Four uprights a year carry the crossbeams of a tall indoor transport wagon, and this piece is the lower and longer part of each; the upright may be spliced, and goes on above in the same section to 7,122 mm. From the foot plate as datum, a crossbeam meets it at 6,810 and loads it with 15 kN downward and 12.2 kNm of bending about the upright's axis, under which the upright, free at its top, may lean no more than 25 there. On its rear face, 430 up, sits an emergency stop with a 30 mm boss pointing inward, two M5 screws 88 apart on a level line, and a cable that runs up or down inside.

Lean decides the section, not strength. The moment is the same all the way down, so the top moves by ML²/2EI. A 220 × 220 × 10 square tube gives 23 mm; a 180 × 180 × 8 one would give 52. Bending stress in the larger tube is 23 MPa.

A closed square tube is equally stiff both ways, has flat faces for the crossbeam and the switch, and hides the cable. The piece is sawn to 6,000 in S355, and the rest of the height is butt welded on top, where that low stress is easy for the joint.

The only machining is for the stop button: a 32 hole for its boss and two M5 threads, 44 to each side, in the 10 mm wall. They are masked when the post is painted.

The model, in FreeCAD:

```python
"""Post. It lies along X, its foot at x = 0 and its rear face toward +Y; the heights named _Z count from the floor slab, 790 below the foot."""

import FreeCAD as App
import Part
from FreeCAD import Vector

TRACK_T = 20
CHANNEL_H = 300
BASE_Z = TRACK_T + 160
DECK_Z = BASE_Z + CHANNEL_H
THICK_T = 20
BLOCK_H = 265
BLOCK_TOP = DECK_Z + BLOCK_H + THICK_T
POST = (220, 220, 10)
FOOT_T = 25
POST_Z = BLOCK_TOP + FOOT_T
POST_L = 6000  # the post is two lengths, butt welded over a diaphragm
EAR = 16
CASE = 72
STOP_Z = 1220
STOP_BOSS = (30, 20)
CASE_EARS = [s * (CASE + EAR) / 2 for s in (-1, 1)]
# at, along, d, depth
POST_HOLES = [(Vector(STOP_Z - POST_Z, POST[0] / 2, z), Vector(0, -1, 0), d, POST[2]) for z, d in ((0, STOP_BOSS[0] + 2), *[(ear, 5) for ear in CASE_EARS])]


def rounded_bar(w, h, r, length):
    """A rectangular bar about the X axis, its long edges rounded."""
    bar = Part.makeBox(length, w, h, Vector(0, -w / 2, -h / 2))
    return bar.makeFillet(r, [e for e in bar.Edges if e.BoundBox.XLength > length / 2])


def hollow(w, h, wall, length):
    """A rectangular hollow section about the X axis."""
    outer = rounded_bar(w, h, 2 * wall, length)
    inner = rounded_bar(w - 2 * wall, h - 2 * wall, wall, length)
    return outer.cut(inner)


def drill(shape, holes):
    """Cuts a list of holes."""
    for at, along, d, depth in holes:
        shape = shape.cut(Part.makeCylinder(d / 2, depth, at, along))
    return shape


post = drill(hollow(*POST, POST_L), POST_HOLES)

result = post.removeSplitter()
Part.show(result)
```
